A dozer blade on a tracked robot is raised by one hydraulic cylinder, which hangs from a pair of these lugs on the hull's nose. The cylinder's eye is 58 mm wide and turns on a 40 mm pin, 71 mm ahead of the nose's front face and 735 mm above ground. The nose is 12 mm steel plate: vertical up to a bend at about 720 mm, then leaning back 43° from vertical. At 210 bar the cylinder pushes 106 kN and pulls 72 kN, along a line that swings between 14° and 22° forward of straight down as the blade moves. A keeper plate with two M10 bolts, 60 mm apart on a line 38 mm from the pin's centre, stops the pin turning. Expect mud and knocks; 80 lugs a year.

Each lug takes half the load: 53 kN pushing and 36 kN pulling. In 12 mm S355 the 40 mm hole then sees 53,000 / (40 × 12) = 110 MPa of bearing pressure. About 23 mm of plate remains under the hole, so the pull shears it at 36,000 / (2 × 23 × 12) = 65 MPa.

The lug bears on both flats of the nose, 45 mm on the vertical one and 114 mm on the sloping one. Its edge stands off at the bend, where a tight fit would depend on the bend radius. Reaching up the slope gives the weld a longer grip against the cylinder's leverage.

I laser-cut the profile, weld the pair in 60 mm apart, and ream both pin holes in line afterwards, because welding would pull them out of line. The two keeper holes are tapped M10, on the upper rear side of the pin.

The part in CadQuery (millimetres):

```python
"""Blade cylinder hanger. The hull's nose points to -x, with its front face at x = -894; z = 0 is the ground."""

import math
import cadquery as cq

PLATE = 12
BELLY_Z = 180
DECK_Z = 850
NOSE = [(-700, DECK_Z - PLATE / 2), (-773, DECK_Z - PLATE / 2), (-888, 720), (-888, 480), (-700, BELLY_Z + PLATE / 2), (-600, BELLY_Z + PLATE / 2)]
NOSE_X = NOSE[2][0] - PLATE / 2
PIN_D = 40
KEEPER_SCREW = (38, 30)
BLADE_HANGER = (-965, 735)
SIDES = (-1, 1)


def polar(r, degrees, centre=(0, 0)):
    return centre[0] + r * math.cos(math.radians(degrees)), centre[1] + r * math.sin(math.radians(degrees))


def along(a, b, run, left=0):
    """The point so far from a toward b, and so far to the left of that line."""
    length = math.dist(a[:2], b[:2])
    u, v = (b[0] - a[0]) / length, (b[1] - a[1]) / length
    return a[0] + u * run - v * left, a[1] + v * run + u * left


def keeper_holes(centre, angle, screw=KEEPER_SCREW):
    ahead = polar(1, angle, centre)
    return [along(centre, ahead, screw[0], s * screw[1]) for s in SIDES]


HANGER_KEEPER = 60


def make_blade_cylinder_hanger():
    outline = [
        (NOSE_X, 660),
        (NOSE_X, 705),
        (NOSE_X - 8, 726),
        along(NOSE[2], NOSE[1], 16, PLATE / 2),
        along(NOSE[2], NOSE[1], 130, PLATE / 2),
        (-985, 812),
        (-1025, 712),
    ]
    hanger = (
        cq.Workplane("XZ")
        .polyline(outline)
        .close()
        .extrude(PLATE / 2, both=True)
        .edges("|Y")
        .edges(cq.selectors.NearestToPointSelector((NOSE_X - 8, 0, 726)))
        .fillet(5)
        .edges("|Y")
        .filter(lambda e: e.Center().x < -980)
        .fillet(40)
    )
    holes = (
        cq.Workplane("XZ")
        .pushPoints([BLADE_HANGER])
        .circle(PIN_D / 2)
        .pushPoints(keeper_holes(BLADE_HANGER, HANGER_KEEPER))
        .circle(10 / 2)
        .extrude(PLATE, both=True)
    )
    return hanger.cut(holes)


result = make_blade_cylinder_hanger()
```
